In a small ball valve for clean gas at 172 bar, this piece has to seal the ball in both directions, seal the stem and be the bearing for both, from -53 to 148 °C with no grease. It fills an 11 mm bore from a flat floor up to a gland 8.5 mm higher, which presses on it with 1.8 to 2.8 kN; at mid height is the centre of an 8 mm steel ball with 7 mm trunnions above and below, all in one piece with the stem. Four round steel inserts, 5.89 mm across, sit in it at 90° to each other at mid height, their shoulders 3.85 mm from the axis and a 3.8 mm spigot reaching on towards the ball. Yearly need: 5,000.

PTFE suits dry, clean gas: it slides on steel without grease and flows under load until it fits. It is turned from sintered rod, and its windows are cut on a mandrel.

The piece fills its space completely, because confined PTFE under the gland behaves almost like a fluid and presses on ball, stem and wall together. At 2.8 kN on 56.5 mm² that is 50 MPa at the top. It is made 0.09 mm oversize outside and undersize on ball and trunnions, so it seals lightly before it is loaded.

About 2.3 mm of its height grips the trunnion above the ball and a little less below. Each window is 5.8 mm wide with a floor 3.85 mm from the axis. That leaves a thin lip with a 3.8 mm hole, which bears on the ball and is backed by the insert. Chamfers at the foot, inside and out, lead it over the ball and into the bore.

The part in OpenSCAD (millimetres):

```openscad
// Seat packing. The origin is the ball's centre, 4.25 above the bore's floor.

$fn = 96;

CAVITY_D = 11;
BALL_D = 8;
TRUNNION_D = 7;
PACKING_H = 8.5;
WINDOW_D = 5.8;
WINDOW_FLOOR = 3.85;
LIP_HOLE = 3.8;
GRIP = 0.09;
EDGE = 0.3;

// sleeve with lead-ins at the foot, for the cavity and for the ball
module sleeve() {
    outer_r = (CAVITY_D + GRIP) / 2;
    bore_r = (TRUNNION_D - GRIP) / 2;
    top = PACKING_H / 2;

    rotate_extrude()
        polygon([
            [bore_r + EDGE / 2, -top],
            [outer_r - EDGE / 2, -top],
            [outer_r, -top + EDGE],
            [outer_r, top],
            [bore_r, top],
            [bore_r, -top + EDGE]
        ]);
}

// stepped hole along +x, from the axis outwards
module window() {
    rotate([0, 90, 0]) {
        cylinder(d = LIP_HOLE, h = CAVITY_D);
        translate([0, 0, WINDOW_FLOOR])
            cylinder(d = WINDOW_D, h = CAVITY_D - WINDOW_FLOOR);
    }
}

difference() {
    sleeve();
    sphere(d = BALL_D - GRIP);
    // four windows, each with a lip that bears on the ball
    for (turn = [0 : 90 : 270])
        rotate([0, 0, turn])
            window();
}
```
